A steel roller, 18 mm across and 8 mm wide with a 10.1 mm bore, has to run beside a plate on this axle, which stands out from the plate on one side only. Taking the plate's face as datum, the roller occupies 0.3 to 8.3 mm and must not come off; the plate is 5 or 6 mm thick and has a hole of 9.98 mm. The roller follows cams and forks in a circuit breaker, with up to about 1.5 kN across it and sudden unloading at each closing; the cams bear on it from 2.5 to 8.3 mm; six a breaker makes 9,000 a year.

An axle held at one end bends most at the plate's face. The cam's load acts in the middle of its track, 5.4 mm out, so 1,500 × 5.4 = 8,100 N mm on a 10 mm round gives 83 MPa. That is low for 42CrMo4. I harden it for wear under the roller and grind it for the press fit.

It is turned with a head of 14 × 2 mm, which keeps the roller on, so no clip is needed. The shank is 13.5 mm long: 5 mm sits in the plate and 8.5 mm leaves the roller 0.5 mm of end play in all. In the 5 mm plate it ends flush.

Under the head runs a round groove 0.3 mm deep. The grinding wheel runs out in it, and the quench finds no sharp corner there. A 0.4 mm chamfer starts the stud in its hole.

CAD program (build123d, mm):

```python
"""Roller stud."""

from functools import cache
from build123d import *

ROLLER_W = 8
ROLLER_PIN = 10
DRIVE_T = 5
CUT = Mode.SUBTRACT


def polygon_face(points):
    area = sum(a[0] * b[1] - b[0] * a[1] for a, b in zip(points, [*points[1:], points[0]]))
    return Face(Wire.make_polygon(points if area > 0 else points[::-1]))


def turned_steps(start, *steps, bore=0):
    """Revolves (diameter, length) steps about z, upward from start."""
    points, z = [(bore / 2, start)], start
    for d, length in steps:
        points += [(d / 2, z), (d / 2, z + length)]
        z += length
    revolve(Plane.XZ * polygon_face([*points, (bore / 2, z)]), Axis.Z)


RELIEF_R, RELIEF_DEPTH = 0.5, 0.3


def head_relief(d):
    """A round groove under a head on z = 0: the grinding wheel runs out in it, and the quench finds no notch."""
    with Locations((0, 0, -RELIEF_R)):
        Torus(d / 2 - RELIEF_DEPTH + RELIEF_R, RELIEF_R, mode=CUT)


def headed_pin(d, length, head_d, head_h):
    """The head stands on z = 0 and the shank points down."""
    with BuildPart() as pin:
        turned_steps(-length, (d, length), (head_d, head_h))
        chamfer(pin.edges().sort_by(Axis.Z)[0], 0.4)
        head_relief(d)
    return pin.part


ROLLER_STUD_L = DRIVE_T + ROLLER_W + 0.5


@cache
def make_roller_stud():
    return headed_pin(ROLLER_PIN, ROLLER_STUD_L, 14, 2)


result = make_roller_stud()
```
